- 60 a year, for the open deck of a robot that works in rain.
- Job: shield two radios and their plugs from splashes and knocks. The radios are sealed; water that gets in must run out again.
- Datum: centre of the bay on the deck's top; x rearward, y to the right.
- Radios, each 90 × 70 × 22 mm, with two M4 threads below, 36 mm apart across the robot: centred at x −25, y 65 and at x −35, y −65.
- Lid: 212 × 274 mm, its underside 30 mm above the deck. It rests on four posts at x ±90, y ±122, held by M4 screws from under the deck.
- Cables come up through a 20 mm deck hole at x 65, y 0. A rubber grommet in the deck closes it round them.
- Rails stand 140 mm to each side, and another 110 mm ahead.

The radios keep the water out themselves, so this is a splash guard, and a welded box would only hold a puddle. I fold a shallow tray from one laser-cut piece of 2 mm 5052: a floor and four walls, 206 × 268 mm and 30 mm high. The walls reach the lid's underside, and the lid overhangs them by 3 mm all round.

Each wall stops 5 mm short of the corner. The bends stay clear of each other there, and the open corners drain the floor.

The floor lies between deck and contents, so the screws of posts and radios clamp it as well and it needs none of its own. They pass through eight 4.5 mm holes. A 20 mm hole continues the deck's cable way. Powder coating protects it outdoors.

The part in FreeCAD (millimetres):

```python
"""Radio bay, in the robot's coordinates: the brief's datum lies at (-125, 0, 230), with the same axes."""

import FreeCAD as App
import Part
from FreeCAD import Vector
from math import cos, radians, sin

HULL_TOP = 223
DECK_T = 5
GASKET_GAP = 2
UNDER_DECK = HULL_TOP + GASKET_GAP
DECK_Z = UNDER_DECK + DECK_T
RAIL = 30
HATCH_X = (-231, -19)
HATCH_Y = 137
BAY_T = 2
BAY_POSTS = [(x, y) for x in (-215, -35) for y in (-122, 122)]
BAY_WAY = (-60, 0)
BAY_WAY_D = 20
DATA_RADIO = (-150, 65)
VIDEO_RADIO = (-160, -65)
FOOT_PITCH = 36  # screws under each bought box
CLEAR = {3: 3.4, 4: 4.5, 5: 5.5, 6: 6.6, 8: 9, 10: 11, 12: 12.5}


def across_x(x):
    """Sketch plane with y and z as its axes; it extrudes toward +x."""
    return App.Placement(Vector(x, 0, 0), App.Rotation(Vector(1, 1, 1), 120))


def across_y(y):
    """Sketch plane with x and z as its axes; it extrudes toward -y."""
    return App.Placement(Vector(0, y, 0), App.Rotation(Vector(1, 0, 0), 90))


def polar(radius, angle, centre=(0, 0)):
    return Vector(centre[0] + radius * cos(radians(angle)), centre[1] + radius * sin(radians(angle)), 0)


def about(half, middle=0):
    return (middle - half, middle + half)


def channel(span, base, tip, t, bend):
    """Section of a bent U: span is outside, base the outer face of its web, tip the end of its legs."""
    outer = bend + t
    left, right = (span[0] + outer, base + outer), (span[1] - outer, base + outer)
    arcs = [
        [polar(outer, a, left) for a in (180, 225, 270)],
        [polar(outer, a, right) for a in (270, 315, 360)],
        [polar(bend, a, right) for a in (360, 315, 270)],
        [polar(bend, a, left) for a in (270, 225, 180)],
    ]
    lines = [
        (arcs[0][2], arcs[1][0]),
        (arcs[1][2], Vector(span[1], tip, 0)),
        (Vector(span[1], tip, 0), Vector(span[1] - t, tip, 0)),
        (Vector(span[1] - t, tip, 0), arcs[2][0]),
        (arcs[2][2], arcs[3][0]),
        (arcs[3][2], Vector(span[0] + t, tip, 0)),
        (Vector(span[0] + t, tip, 0), Vector(span[0], tip, 0)),
        (Vector(span[0], tip, 0), arcs[0][0]),
    ]
    bends = [Part.Arc(*points).toShape() for points in arcs]
    sides = [Part.LineSegment(*points).toShape() for points in lines]
    edges = [bends[0], sides[0], bends[1]] + sides[1:4] + [bends[2], sides[4], bends[3]] + sides[5:]
    return Part.Face(Part.Wire(edges))


def prism(plane, face, length):
    return face.extrude(Vector(0, 0, length)).transformed(plane.toMatrix())


def rod(points, d, z):
    """Cylinders between two heights of each place."""
    return [Part.makeCylinder(d / 2, z[1] - z[0], Vector(x, y, z[0])) for x, y in points]


def under(*centres):
    """Two screws under each bought box."""
    return [(x, y + offset) for x, y in centres for offset in about(FOOT_PITCH / 2)]


bay_screws = BAY_POSTS
radio_screws = under(DATA_RADIO, VIDEO_RADIO)

x, y, top, gap = (HATCH_X[0] + 3, HATCH_X[1] - 3), about(HATCH_Y - 3), DECK_Z + RAIL, 2 * BAY_T + 1
bay = prism(across_x(x[0] + gap), channel(y, DECK_Z, top, BAY_T, BAY_T), x[1] - x[0] - 2 * gap)
bay = bay.fuse(prism(across_y(y[1] - gap), channel(x, DECK_Z, top, BAY_T, BAY_T), 2 * (y[1] - gap)))
bay = bay.removeSplitter()

through = (DECK_Z - 1, DECK_Z + BAY_T + 1)
holes = rod(bay_screws + radio_screws, CLEAR[4], through) + rod([BAY_WAY], BAY_WAY_D, through)
bay = bay.cut(holes)

result = bay
Part.show(result)
```
